A 2.3 kg pump hangs from an instrument by its KF50 joint, which users open by hand. When the pump is vented, only the clamp carries it. Design one half of that clamp; both halves must be the same part.

The datum is the joint's axis and mid-height. The two flange rims are 75 mm across and 3 mm thick, with backs sloping at 15° and hubs of 57 mm. When tight they stand 3.9 mm apart. A new O-ring holds them 1.1 mm further apart until the clamp squeezes it. A centring ring of 78.5 mm surrounds the rims.

The halves part on a plane through the axis. They turn on a 5 mm pin in that plane, 48 mm from the axis. On the opposite side an M5 eye bolt, with an eye 6 mm thick and 12 mm across, swings on a 5 mm pin 55 mm along the plane and 8 mm off it. Both pins suit a 20 mm height. Fins lie 17 mm below mid-height, and a tube stands 53 mm from the axis at one side. 3,000 halves a year.

At 3,000 a year a die pays for itself, and casting gives groove, hinge and fork in one shot. A380 fills such shapes well. The outside has 2° of draft and parts at mid-height; a slide forms the groove.

The groove is 9.8 mm wide at 75 mm with 15° flanks, so closing the halves wedges the rims together. Its root, at 79.5 mm, clears the centring ring. The outside is 91.5 mm, which leaves about 6 mm behind the root.

Over a new O-ring the flanks would catch too early. They stand back by 0.7 mm each over the last 55° at both ends. That adds 1.4 mm against the 1.2 mm needed (11 mm over the spread rims, less the groove's 9.8 mm), so the halves swing almost shut freely, and the middle does the squeezing.

The hinge knuckles are staggered about mid-height, so a second half, turned over, meshes with the first. Each half has the same lug with a 7 mm fork: one holds the eye, the other receives the bolt. The 5.1 mm pin holes are drilled after casting.

The model, in CadQuery:

```python
"""Clamp half."""

from math import cos, radians, sin, tan
import cadquery as cq

KF_SLOPE = tan(radians(15))
KF_GROOVE = 9.8
KF50_D = 75
SLIP = 0.1
CLAMP_D, CLAMP_BORE, CLAMP_ROOT, CLAMP_H = 91.5, 60, 79.5, 20
CLAMP_GAP = 0.8
DRAFT = 2
EASE, EASE_ARC = 0.7, 55  # the flanks stand back at the ends of each half, so that it shuts over a new seal
HINGE_Y, HINGE_W, KNUCKLE_R, KNUCKLE_PLAY = -48, 14, 6, 0.5
LUG_W, LUG_Y, FORK = 15, 63, 7
PIN_X, PIN_Y, PIN_D = 8, 55, 5


def kf_groove(rim_d, bore, root, wall=0):
    """Half section of the room inside a clamp, grown by wall."""
    mouth, floor = (KF_GROOVE / 2 + (rim_d - d) / 2 * KF_SLOPE + wall for d in (bore, root))
    return [(0, -mouth), (bore / 2, -mouth), (root / 2, -floor), (root / 2, floor), (bore / 2, mouth), (0, mouth)]


def clamp_hollow():
    """What the die's slide forms: bore, KF50 clamp groove, the gaps between the knuckles, and the fork."""
    slope, level = tan(radians(DRAFT)), CLAMP_H / 4
    hollow = cq.Workplane("XY").cylinder(CLAMP_H, CLAMP_BORE / 2)
    for ease, start, arc in ((0, 0, 360), (EASE, 90 - EASE_ARC, 180 + 2 * EASE_ARC)):
        points = kf_groove(KF50_D, CLAMP_BORE, CLAMP_ROOT, ease)
        section = cq.Sketch().polygon([*points, points[0]]).vertices(">X").fillet(0.6)
        groove = cq.Workplane("XZ").placeSketch(section).revolve(arc, (0, 0, 0), (0, 1, 0))
        hollow = hollow.union(groove.rotate((0, 0, 0), (0, 0, 1), start))

    reach, half = KNUCKLE_R + KNUCKLE_PLAY, (level + KNUCKLE_PLAY) / 2
    gaps = (
        cq.Workplane("YZ", origin=(-reach, 0, 0))
        .pushPoints([(HINGE_Y, level / 2), (HINGE_Y, -1.5 * level)])
        .rect(2 * reach * (1 + slope), 2 * (half + reach * slope))
        .extrude(2 * reach, taper=DRAFT)
        .edges("not <X")
        .fillet(0.6)
    )

    length = LUG_Y - CLAMP_D / 2 + 3
    slot = cq.Sketch().rect(length, FORK + 2 * PIN_X * slope).vertices().fillet(1.2)
    fork = (
        cq.Workplane("YZ", origin=(0, CLAMP_D / 2 + length / 2, 0))
        .placeSketch(slot)
        .extrude(LUG_W + 1, taper=DRAFT)
    )
    return hollow.union(gaps).union(fork)


def clamp_casting():
    plan = (
        cq.Sketch()
        .circle(CLAMP_D / 2)
        .polygon([
            (0, HINGE_Y - KNUCKLE_R),
            (HINGE_W - 3, HINGE_Y - KNUCKLE_R),
            (HINGE_W + 3, -CLAMP_ROOT / 2),
            (0, 0),
            (0, HINGE_Y - KNUCKLE_R),
        ])
        .push([(LUG_W / 2, LUG_Y / 2)])
        .rect(LUG_W, LUG_Y)
        .reset()
        .push([(CLAMP_GAP - CLAMP_D, 0)])
        .rect(2 * CLAMP_D, 2 * CLAMP_D, mode="s")
        .reset()
        .clean()
        .vertices(cq.selectors.BoxSelector((PIN_X, -CLAMP_D, -1), (LUG_W + 5, CLAMP_D, 1)))
        .fillet(2)
    )
    half = cq.Workplane("XY").placeSketch(plan).extrude(CLAMP_H / 2, taper=DRAFT)
    knuckle = cq.Solid.makeCone(
        KNUCKLE_R,
        KNUCKLE_R - CLAMP_H / 2 * tan(radians(DRAFT)),
        CLAMP_H / 2,
        pnt=cq.Vector(0, HINGE_Y, 0),
    )
    half = half.union(cq.Workplane(obj=knuckle))

    # a sunk panel, and two lines along the rim
    for inner, outer, angle in ((32.5, 40, 28), (41.5, 42.3, 66), (43.3, 44.1, 66)):
        c, s = cos(radians(angle)), sin(radians(angle))
        panel = (
            cq.Workplane("XY", origin=(0, 0, CLAMP_H / 2))
            .moveTo(inner * c, -inner * s)
            .threePointArc((inner, 0), (inner * c, inner * s))
            .lineTo(outer * c, outer * s)
            .threePointArc((outer, 0), (outer * c, -outer * s))
            .close()
            .extrude(-0.3)
        )
        half = half.cut(panel)

    return half.mirror("XY", union=True).cut(clamp_hollow())


CLAMP_PINS = [(0, HINGE_Y), (PIN_X, PIN_Y)]

pins = (
    cq.Workplane("XY")
    .pushPoints(CLAMP_PINS)
    .circle((PIN_D + SLIP) / 2)
    .extrude(CLAMP_H, both=True)
)

result = clamp_casting().cut(pins)
```
